This gear turns a motor's torque into a straight push on a rack. One drives a lift and one a slide, so four are needed a year.

Datum: the motor's mounting face.
- Shaft: 10 mm diameter, 23 mm long, with a flat 0.5 mm deep from 5 mm outwards.
- At the lift, an 8 mm mount plate lies on that face. Its outer side has a recess of 22 mm diameter, 3 mm deep, round the shaft.
- Racks: module 1, 20°, 8 mm wide, pitch line 12 mm from the shaft's axis. One lies 17 to 25 mm from the face, the other 18.5 to 26.5 mm.

Torque is 3 N m steady and 4.5 N m at peak, in both directions. It runs open, indoors, with a little grease. The gear must come off without a puller.

A pitch line 12 mm out at module 1 means 24 teeth. At peak they push 4.5 / 0.012 = 375 N. Over the 7.5 mm that always meshes, the tooth root sees roughly 375 / (7.5 x 0.34) = 147 MPa, which C45 steel carries without hardening. The blank is turned and reamed, the teeth are hobbed, and the gear is blackened.

The toothed part is 10 mm long, from 16 to 26 mm off the motor's face, and serves both rack positions. The hub is 10 mm long and 20 mm in diameter. That is below the 21.5 mm tooth root, so the hob runs out freely, and it turns inside the 22 mm recess with 1 mm all round.

Two M4 set screws at right angles hold it, one on the flat and one on the round. The 5 mm hub wall gives each seven turns of thread. The bore is 10.02 mm, so the gear slides on and off by hand.

The model, in CadQuery:

```python
"""Pinion. The hub's end is z = 0 and lies 6 mm off the motor's mounting face; z points away from the motor."""

import math
import cadquery as cq

EDGE = 0.4  # lead-in on turned pieces
GEAR_MODULE, PINION_TEETH, PINION_FACE, PINION_HUB, GEAR_BACKLASH = 1, 24, 10, 10, 0.1
PINION_R = GEAR_MODULE * PINION_TEETH / 2
HUB_R, TIP_R, BORE_R = 20 / 2, PINION_R + GEAR_MODULE, 10.02 / 2
LENGTH = PINION_HUB + PINION_FACE


def polar(r, angle):
    return r * math.cos(math.radians(angle)), r * math.sin(math.radians(angle))


base, root = PINION_R * math.cos(math.radians(20)), PINION_R - 1.25 * GEAR_MODULE


def involute(r):
    angle = math.acos(min(base / r, 1))
    return math.degrees(math.tan(angle) - angle)


half = math.degrees((math.pi * GEAR_MODULE - GEAR_BACKLASH) / 4 / PINION_R) + involute(PINION_R)
radii = [base, PINION_R, PINION_R + 0.6 * GEAR_MODULE, PINION_R + 1.2 * GEAR_MODULE]
flanks = [[polar(r, way * (180 / PINION_TEETH - half + involute(r))) for r in radii] for way in (1, -1)]
gap = (
    cq.Workplane("XY", origin=(0, 0, PINION_HUB))
    .spline(flanks[0])
    .lineTo(*flanks[1][-1])
    .spline(flanks[1][-2::-1], includeCurrent=True)
    .lineTo(*polar(root, -(180 / PINION_TEETH - half) * 0.85))
    .lineTo(*polar(root, (180 / PINION_TEETH - half) * 0.85))
    .close()
    .extrude(PINION_FACE)
)

# (radius, z), revolved about z
gear = (
    cq.Workplane("XZ")
    .polyline([
        (HUB_R - EDGE, 0),
        (HUB_R, EDGE),
        (HUB_R, PINION_HUB),
        (TIP_R - EDGE, PINION_HUB),
        (TIP_R, PINION_HUB + EDGE),
        (TIP_R, LENGTH - EDGE),
        (TIP_R - EDGE, LENGTH),
        (BORE_R + EDGE, LENGTH),
        (BORE_R, LENGTH - EDGE),
        (BORE_R, EDGE),
        (BORE_R + EDGE, 0),
    ])
    .close()
    .revolve(360, (0, 0, 0), (0, 1, 0))
)
for k in range(PINION_TEETH):
    gear = gear.cut(gap.rotate((0, 0, 0), (0, 0, 1), (k + 0.5) * 360 / PINION_TEETH))
for plane in ("YZ", "ZX"):
    gear = gear.cut(cq.Workplane(plane, origin=(0, 0, PINION_HUB / 2)).circle(4 / 2).extrude(PINION_R))

result = gear
```
